In a suitcase lock, this piece lets a sliding bolt pass or blocks it. Sizes are in mm, from the key barrel's axis and down from the underside of the lock's face.

- It turns 90 degrees on a 5.0 barrel. A wave washer, 10 across, pushes it toward the face with 18 N from a depth of 10.
- Bolt plate: depth 0.15 to 1.35. Its window is a 12.6 circle with a slot 8.1 wide leading off one side. The bolt slides 5 along the slot; locked, it may move 1.
- The bolt's two legs run parallel to the slide, inner faces 9.5 from the axis, and may stop the turn.
- Key: the bit is 1.2 thick, reaches from radius 2.4 to 5.7 at depth 0.4 to 2.8, and enters on the slot's side. A plain blade 4.8 wide mustn't turn the piece.
- Locked load: 80 N from the bolt.
- Key torque: 0.5 N·m, also against the stops of the turn.
- 40,000 a year.

One small body has to carry flats, horns, a collar and a lug. That suits die-cast zinc, which needs no machining at this volume.

The body is 12 mm across with flats 7.5 mm apart. With the flats along the 8.1 mm slot the bolt slides past; a quarter turn sets the 12 mm width across it.

The top 3 mm is cut away in the middle, 7.3 mm wide, which leaves two horns. A 4.8 mm blade turns between them without touching. A 1.95 mm notch in one horn takes the key's bit. The horns also stop the bolt, with 40 N along the slide on each. The notched one is the weaker, and is to be tested at that load. The key's 0.5 N·m puts more on it, about 106 N at 4.7 mm from the axis, so it is to be tested at that torque too.

A 13 mm collar sits on the washer. Its lug, 3 mm wide, meets one bolt leg at each end of the 90 degrees.

For the mould, the body tapers 1 degree, the collar 2 and the horns' cuts 3.5. The bore widens from 5.2 to 5.8 mm.

The model, in FreeCAD:

```python
"""Tumbler, unlocked. z runs along the key barrel's axis toward the lock's face, whose underside is at z = 12.8; the bolt's slot leads off toward -x."""

import FreeCAD as App
import Part
from FreeCAD import Vector
from math import radians, sin, tan

PLAY = 0.3
FIT = 0.2
LOCK_T = 0.8
CUP_W = 22
CUP_H = 12
SHEET_T = 1.2
BARREL_D = 5
TUMBLER_D, TUMBLER_FLATS, HORN_GAP, HORN_H, COLLAR_D, COLLAR_H, LUG_W = 12, 7.5, 7, 3, 13, 2, 3
WAVE_GAP = 2
KEY_TURN = 90
FACE_Z = LOCK_T + CUP_H
BOLT_W = CUP_W - 2 * PLAY

ORIGIN = Vector(0, 0, 0)
Z_AXIS = Vector(0, 0, 1)


def polygon_face(points):
    return Part.Face(Part.makePolygon(points + [points[0]]))


def drafted_bar(start, length, width, height, draft):
    """Bar along +x, narrowing by draft on each side over its height; a negative height goes down."""
    profile = polygon_face([
        Vector(0, -width / 2, 0),
        Vector(0, width / 2, 0),
        Vector(0, width / 2 - draft, height),
        Vector(0, -width / 2 + draft, height),
    ])
    return profile.extrude(Vector(length, 0, 0)).translated(start)


def tumbler_bore():
    height = CUP_H - HORN_H - WAVE_GAP
    return Part.makeCone(
        (BARREL_D + FIT) / 2 + PLAY,
        (BARREL_D + FIT) / 2,
        height,
        Vector(0, 0, FACE_Z - HORN_H - height),
    )


seat, lug = LOCK_T + WAVE_GAP, (BOLT_W / 2 - SHEET_T - LUG_W / 2) / sin(radians(KEY_TURN / 2))

barrel_h = FACE_Z - seat
barrel_draft = barrel_h * tan(radians(1))
# The cone's seam is turned to y, where the flats cut it away
barrel = Part.makeCone(
    TUMBLER_D / 2, TUMBLER_D / 2 - barrel_draft, barrel_h, Vector(0, 0, seat)
).rotated(ORIGIN, Z_AXIS, 90)
flats = drafted_bar(
    Vector(-TUMBLER_D, 0, seat), 2 * TUMBLER_D, TUMBLER_FLATS, barrel_h, barrel_draft
)
tumbler = barrel.common(flats)

draft = COLLAR_H * tan(radians(2))
collar = Part.makeCone(COLLAR_D / 2, COLLAR_D / 2 - draft, COLLAR_H, Vector(0, 0, seat))
lug_bar = drafted_bar(Vector(0, 0, seat), lug, LUG_W, COLLAR_H, draft)
lug_end = polygon_face([
    Vector(lug, 0, seat),
    Vector(lug, LUG_W / 2, seat),
    Vector(lug, LUG_W / 2 - draft, seat + COLLAR_H),
    Vector(lug, 0, seat + COLLAR_H),
]).revolve(Vector(lug, 0, seat), Vector(0, 0, -1), 180)
# Collar and lug are turned together, so that the collar's seam stays inside the lug
lug_arm = collar.fuse(lug_bar.fuse(lug_end)).rotated(ORIGIN, Z_AXIS, -KEY_TURN / 2)

horn_draft = HORN_H * tan(radians(3.5))
horn_gap = drafted_bar(
    Vector(-TUMBLER_D / 2, 0, FACE_Z), TUMBLER_D, HORN_GAP + PLAY, -HORN_H, horn_draft
).rotated(ORIGIN, Z_AXIS, 90)
sheet_slot = drafted_bar(
    Vector(-TUMBLER_D, 0, FACE_Z), TUMBLER_D, SHEET_T + 2.5 * PLAY, -HORN_H, horn_draft
)

result = (
    tumbler.fuse(lug_arm)
    .cut(horn_gap)
    .cut(sheet_slot)
    .cut(tumbler_bore())
    .removeSplitter()
)
Part.show(result)
```
